A welding arm's lower arm, 500 a year, joins the shoulder drive to the elbow and sees up to 1.8 kN m. From the centre of the shoulder shaft's end face (x forward, y toward the drive, z up), the shaft has a 94 mm pilot 8 long, with eleven M10 threads and an 8 mm dowel on a 76 circle; the elbow reducer's face at y = 46, z = 700 has a 90 mm pilot 6 long, with nine M8 threads and an 8 mm dowel on a 68 circle; a rubber stop ring, 32 x 42 and 10 high, sits at y = 41, z = 609 and takes 6.8 kN; a 62 x 66 bumper with an M6 screw sits at x = 58, y = 2, z = 560; and users need M8 threads at x = ±37, z = 278 and 425. A 15.5 mm cable bundle runs inside, with an M6 clip and an M5 earth screw by the shoulder, and the gear case begins at y = 14. On that case stands a rubber damper, 56 mm across, from y = 11 to -24. It stops the arm at both ends of its swing, and meets its sides at x = ±77, z = 63 with up to 1,800 / 63 = 29 kN. Hardened rings, 96 and 88 mm across and 5 thick, lie under the heads of the hub screws, and caps snap into the arm's outer openings.

All of this weight hangs on the shoulder drive, so I choose a closed box in A356, sand cast over one core and aged to T6, with 8 mm walls. At the waist it is 110 by 83 mm. Even the full 1.8 kN m gives 1,800,000 / 83,000 = 22 MPa there, so stiffness and casting set the wall, not strength.

One spot is the exception. The shoulder's damper strikes the side wall at z = 63, where it is 9 mm thick and a round hub floor would no longer back it. About 10 mm from the corner, and spread over 50 mm of wall, 29 kN would give 29,000 x 10 / (50 x 9² / 6) = 430 MPa. Even if the floor's rim took half, 215 MPa would be past the yield of A356-T6, about 200 MPa at best. So the hub floor runs out to both side walls, 30 mm thick and up to z = 100, and takes the blow on its edge: 29,000 / (50 x 30) = 19 MPa. That adds 0.3 kg, close to the shoulder's axis.

The elbow's face stands 46 mm nearer the drive, so the box is cranked inward on its way up. The hub floors are 20 and 16 mm thick under their screws. Openings of 130 and 120 mm in the outer face let a key reach both screw rings, and the cables too.

The stop ring sits on a cast oval post, 24 by 34 mm, with a flared root and a 13 mm wall behind it. Bosses inside the walls hold the users' threads. Pilots, faces and holes are machined from both sides, and the bumper's thread from the front.

The model, in CadQuery:

```python
"""Lower arm. The origin lies on the shoulder's axis; the shaft's end face is at y = -136."""

import math
import cadquery as cq

LOWER_ARM_LENGTH = 700
DRAFT = math.tan(math.radians(1.5))
LEAD = 0.6  # lead-in chamfer of seats and spigots
REAMER_ROOM = 0.6  # of drilled hole under a reamer
CLAMP_HOLE = 6.6
PITCH = {3: 0.5, 4: 0.7, 5: 0.8, 6: 1, 8: 1.25, 10: 1.5, 12: 1.5}  # M12 is fine
CLEAR = {3: 3.4, 4: 4.5, 5: 5.5, 6: 6.6, 8: 9, 10: 11}
O = (0, 0)


def polar(radius, angle, about=O):
    return about[0] + radius * math.cos(math.radians(angle)), about[1] + radius * math.sin(math.radians(angle))


def circle_of(count, diameter, first=0, about=O):
    return [polar(diameter / 2, first + 360 * k / count, about) for k in range(count)]


def bearing_of(a, b):
    return math.degrees(math.atan2(b[1] - a[1], b[0] - a[0]))


def point(axis, spot, w):
    """A spot on the plane across an axis: (y, z) across x, (x, z) across y."""
    u, v = spot
    return cq.Vector(w, u, v) if axis == "x" else cq.Vector(u, w, v)


def rounded(*corners):
    """An outline from a polygon's corners (u, v, radius), counterclockwise."""
    circles = []
    for before, (u, v, r), after in zip(corners[-1:] + corners[:-1], corners, corners[1:] + corners[:1]):
        heading = bearing_of(before, (u, v))
        turn = (bearing_of((u, v), after) - heading + 180) % 360 - 180
        r = math.copysign(r, turn)
        circles.append((*polar(r / math.cos(math.radians(turn / 2)), heading + turn / 2 + 90, (u, v)), r))
    return circles


def oblong(u0, u1, v0, v1, r):
    return rounded((u0, v0, r), (u1, v0, r), (u1, v1, r), (u0, v1, r))


def outline_wire(axis, w, circles, grow=0):
    """The line that a belt takes round circles (u, v, radius), counterclockwise; a negative radius is a hollow corner."""
    normals = [bearing_of(a, b) - math.degrees(math.acos((a[2] - b[2]) / math.dist(a[:2], b[:2]))) for a, b in zip(circles, circles[1:] + circles[:1])]
    arcs = []
    for (u, v, r), start, end in zip(circles, normals[-1:] + normals[:-1], normals):
        sweep = (end - start) % 360 if r > 0 else -((start - end) % 360)
        radius = math.copysign(max(math.copysign(1, r) * (r + grow), 1), r)
        centre = polar((r + grow - radius) / math.cos(math.radians(sweep / 2)), start + sweep / 2, (u, v))
        arcs.append([polar(radius, start + sweep * share, centre) for share in (0, 0.5, 1)])
    line = cq.Workplane("YZ" if axis == "x" else "XZ", origin=point(axis, O, w)).moveTo(*arcs[0][0])
    for arc, after in zip(arcs, arcs[1:] + arcs[:1]):
        line = line.threePointArc(arc[1], arc[2]).lineTo(*after[0])
    return line.close().val()


def pad(axis, circles, *levels):
    """An outline raised along an axis through levels: w, or (w, how far the outline has grown there)."""
    sections = [outline_wire(axis, w, circles, grow) for w, grow in (at if isinstance(at, tuple) else (at, 0) for at in levels)]
    return cq.Solid.makeLoft(sections, True)


def boss(axis, spot, d, root, top):
    """A round boss, d across at the top, drafted toward the root."""
    high = abs(top - root)
    way = point(axis, O, top) - point(axis, O, root)
    return cq.Solid.makeCone(d / 2 + DRAFT * high, d / 2, high, point(axis, spot, root), way)


def rod(axis, spot, d, start, end):
    way = point(axis, O, end) - point(axis, O, start)
    return cq.Solid.makeCylinder(d / 2, abs(end - start), point(axis, spot, start), way)


def turned(axis, spots, top, floor, *profile):
    """Cutters turned from (diameter, depth) points, sunk at the spots from top toward floor."""
    half = [(d / 2, -deep) for d, deep in profile]
    tool = cq.Workplane("XZ").polyline(half).close().revolve(360, (0, 0, 0), (0, 1, 0)).solids().val()
    way = point(axis, O, top) - point(axis, O, floor)
    return cq.Compound.makeCompound([tool.moved(cq.Plane(point(axis, spot, top), (0, 0, 1), way).location) for spot in spots])


def seat(axis, spots, d, top, floor):
    deep = abs(top - floor)
    return turned(axis, spots, top, floor, (0, 0), (d + 2 * LEAD, 0), (d, LEAD), (d, deep), (0, deep))


def recess(axis, spots, d, top, floor):
    deep = abs(top - floor)
    return turned(axis, spots, top, floor, (0, 0), (d, 0), (d, deep), (0, deep))


def drilled(axis, spots, d, top, floor):
    deep = abs(top - floor)
    return turned(axis, spots, top, floor, (0, 0), (d, 0), (d, deep), (0, deep + 0.3 * d))


def finished(axis, spots, d, top, floor, drill, room):
    """Holes finished to d, with room of drilled hole under them."""
    deep = abs(top - floor)
    return turned(axis, spots, top, floor, (0, 0), (d, 0), (d, deep), (drill, deep), (drill, deep + room), (0, deep + room + 0.3 * drill))


def reamed(axis, spots, d, top, floor):
    return finished(axis, spots, d, top, floor, d - 0.2, REAMER_ROOM)


def tap_drill(d):
    return round(d - PITCH[d] + 0.01, 1)


def tapped(axis, spots, d, top, floor):
    return finished(axis, spots, d, top, floor, tap_drill(d), 2 * PITCH[d])


CLIP_BAND = 2.8
SMALL_CLIP = 16


def clip_eye(d):
    """A P-clip's bundle from its screw: how far aside, and how far over its foot."""
    return d / 2 + 6 + CLIP_BAND, d / 2 + CLIP_BAND


SHOULDER_Y = -99
SHAFT_END, SHAFT_BORE, SHAFT_CIRCLE, SHAFT_GRIP, SHAFT_PILOT = -37, 50, 76, 20, 94
SHAFT_DOWEL, *SHAFT_SCREWS = circle_of(12, SHAFT_CIRCLE)
ARM_WALL, ARM_PARTING = 8, -153
ARM_OUTER, ARM_INNER, ARM_KNEES = (-237, -178), (-128, -95), (160, 530)  # (at the shoulder, at the elbow)
ARM_HUBS, ARM_WAIST, ELBOW_HUB_Y = (79, 68), 55, -86
ARM_TOP = (0, LOWER_ARM_LENGTH)
CAP_SEATS = (130, 120)
CAP_SKIRT = 13
ARM_BOSSES = [(x, z, y) for z, y in ((278, -226), (425, -203)) for x in (-37, 37)]  # M8, for the user's equipment
LOWER_SEAT_Y, UPPER_SEAT_Y, UPPER_GRIP = SHOULDER_Y + SHAFT_END, -90, 16
REDUCER_OUTPUT, REDUCER_OUTPUT_CIRCLE = 90, 68
ELBOW_DOWEL, *ELBOW_HUB_SCREWS = circle_of(10, REDUCER_OUTPUT_CIRCLE, about=ARM_TOP)
ARM_CLAMPS = circle_of(2, 112, 90) + circle_of(2, 104, 90, ARM_TOP)
BUFFER_AT = (-134, 560)
BUFFER_X = 56
ELBOW_DAMPER_R, ELBOW_DAMPER_D, ELBOW_DAMPER_HIGH, ELBOW_DAMPER_WALL = 96, 32, 10, 4
ELBOW_DAMPER_PLAN = [(0, LOWER_ARM_LENGTH - reach, reach * ELBOW_DAMPER_D / 2 / ELBOW_DAMPER_R) for reach in (84, ELBOW_DAMPER_R)]  # its flanks point at the elbow's axis
ELBOW_DAMPER_AT = (0, LOWER_ARM_LENGTH - ELBOW_DAMPER_R)
ELBOW_POST_FLARE, ELBOW_POST_BACKING = 2, 100
HUB_RINGS = (96, 88)  # outer diameters
ARM_DISC_Z = 316
HUB_FLOORS = (LOWER_SEAT_Y - SHAFT_GRIP - 2, UPPER_SEAT_Y - UPPER_GRIP - 2)
SHOULDER_BACKING = 100  # up to here the lower hub's floor runs out to the side walls, which the shoulder's damper strikes
ARM_CLIP, ARM_EARTH = (-clip_eye(SMALL_CLIP)[0], 56), (24, 52)  # the harness is held in the lower hub, and twists from there up to the elbow
ARM_SIDE = [(0, 0, ARM_HUBS[0]), (ARM_HUBS[0] - 403, ARM_KNEES[0] - 10, 400), (ARM_WAIST + 600, ARM_KNEES[1] + 20, -600), (ARM_WAIST + 20, LOWER_ARM_LENGTH - 47, -20), (*ARM_TOP, ARM_HUBS[1])]
ARM_SIDE += [(-u, v, r) for u, v, r in ARM_SIDE[3:0:-1]]


def arm_shape(inset):
    """Where the drafted side view and the cranked front view overlap."""
    low, high = -ARM_HUBS[0] - 20, LOWER_ARM_LENGTH + ARM_HUBS[1] + 20
    front = rounded((ARM_INNER[0] - inset, low, 1), (ARM_INNER[0] - inset, ARM_KNEES[0] + 30, 300), (ARM_INNER[1] - inset, ARM_KNEES[1] - 55, 300), (ARM_INNER[1] - inset, high, 1),
                    (ARM_OUTER[1] + inset, high, 1), (ARM_OUTER[1] + inset, ARM_KNEES[1], 400), (ARM_OUTER[0] + inset, ARM_KNEES[0], 400), (ARM_OUTER[0] + inset, low, 1))
    side_levels = [(-250, -inset - 1), (-80, -inset - 1)] if inset else [(-250, -1.7), (ARM_PARTING, 0), (-80, -1.3)]
    shape = cq.Workplane(obj=pad("y", ARM_SIDE, *side_levels)).intersect(pad("x", front, -100, 100))
    broad = [face for face in shape.faces().vals() if abs(face.normalAt().y) > 0.9]
    rims = [edge for face in broad for edge in face.Edges() if sum(edge.isSame(other) for f in broad for other in f.Edges()) == 1]
    return shape.newObject(rims).fillet(4 if inset else 5)


def elbow_post():
    """Flared at its root."""
    levels = ((-1, ELBOW_POST_FLARE), (0, ELBOW_POST_FLARE), (ELBOW_POST_FLARE, 0.2), (ELBOW_DAMPER_HIGH, 0))
    return pad("y", ELBOW_DAMPER_PLAN, *[(ARM_INNER[1] + w, grow - ELBOW_DAMPER_WALL) for w, grow in levels])


def arm_outside():
    arm = arm_shape(0).union(boss("y", ARM_TOP, 2 * ARM_HUBS[1] - 4, ARM_INNER[1] - 6, ELBOW_HUB_Y))
    for x, z, y in ARM_BOSSES:
        arm = arm.union(boss("y", (x, z), 23, y + 14, y))
    return (
        arm.union(boss("y", (0, ARM_DISC_Z), 76, -121, -108))
        .union(elbow_post())
        .union(pad("y", oblong(45, BUFFER_X + 2, BUFFER_AT[1] - 36, BUFFER_AT[1] + 36, 2), (BUFFER_AT[0] - 34, -0.4), (ARM_PARTING, 0), (BUFFER_AT[0] + 33, -1)))
    )


def arm_room():
    room = (
        arm_shape(ARM_WALL)
        .cut(boss("y", O, 2 * ARM_HUBS[0], ARM_INNER[0], HUB_FLOORS[0]))
        .cut(pad("y", oblong(-ARM_HUBS[0], ARM_HUBS[0], 0, SHOULDER_BACKING, 5), (ARM_INNER[0], 0.8), HUB_FLOORS[0]))
        .cut(boss("y", ARM_TOP, 2 * ARM_HUBS[1], ARM_INNER[1], HUB_FLOORS[1]))
        .cut(boss("y", ELBOW_DAMPER_AT, ELBOW_POST_BACKING, ARM_INNER[1], HUB_FLOORS[1]))
    )
    for x, z, y in ARM_BOSSES:
        room = room.cut(boss("y", (x, z), 20, y, y + 24))
    room = room.cut(rod("x", BUFFER_AT, 20, BUFFER_X - 18, BUFFER_X))
    for spot, d, outer in zip((O, ARM_TOP), CAP_SEATS, ARM_OUTER):
        room = room.union(rod("y", spot, d - 3, outer - 1, outer + ARM_WALL + 1))
        room = room.union(rod("y", spot, d + 3, outer + ARM_WALL, outer + CAP_SKIRT + 2))
    return (
        room.union(rod("y", O, SHAFT_BORE + 2, ARM_PARTING - 20, ARM_INNER[0] + 1))
        .union(rod("y", ARM_TOP, 40, ARM_PARTING, ELBOW_HUB_Y + 1))
    )


ARM_CUTS = [drilled("y", ARM_CLAMPS[:2], CLAMP_HOLE, ARM_INNER[0], ARM_PARTING - 8), drilled("y", ARM_CLAMPS[2:], CLAMP_HOLE, ELBOW_HUB_Y, -112),
            seat("y", [O], SHAFT_PILOT, ARM_INNER[0], LOWER_SEAT_Y), seat("y", [ARM_TOP], REDUCER_OUTPUT, ELBOW_HUB_Y, UPPER_SEAT_Y),
            *[seat("y", [spot], d, outer, outer + ARM_WALL + 1) for spot, d, outer in zip((O, ARM_TOP), CAP_SEATS, ARM_OUTER)],
            *[recess("y", [spot], d + 1, y, y + 2) for spot, d, y in zip((O, ARM_TOP), HUB_RINGS, HUB_FLOORS)],
            drilled("y", SHAFT_SCREWS, CLEAR[10], LOWER_SEAT_Y, LOWER_SEAT_Y - SHAFT_GRIP - 1), drilled("y", ELBOW_HUB_SCREWS, CLEAR[8], UPPER_SEAT_Y, UPPER_SEAT_Y - UPPER_GRIP - 1),
            reamed("y", [SHAFT_DOWEL], 8, LOWER_SEAT_Y, LOWER_SEAT_Y - 12), reamed("y", [ELBOW_DOWEL], 8, UPPER_SEAT_Y, UPPER_SEAT_Y - 10),
            *[tapped("y", [(x, z)], 8, y, y + 15) for x, z, y in ARM_BOSSES], tapped("x", [BUFFER_AT], 6, BUFFER_X + 2, BUFFER_X - 12),
            tapped("y", [ARM_CLIP], 6, HUB_FLOORS[0], HUB_FLOORS[0] + 11), tapped("y", [ARM_EARTH], 5, HUB_FLOORS[0], HUB_FLOORS[0] + 11)]

arm = arm_outside().cut(arm_room())
for tool in ARM_CUTS:
    arm = arm.cut(tool)

result = arm
```
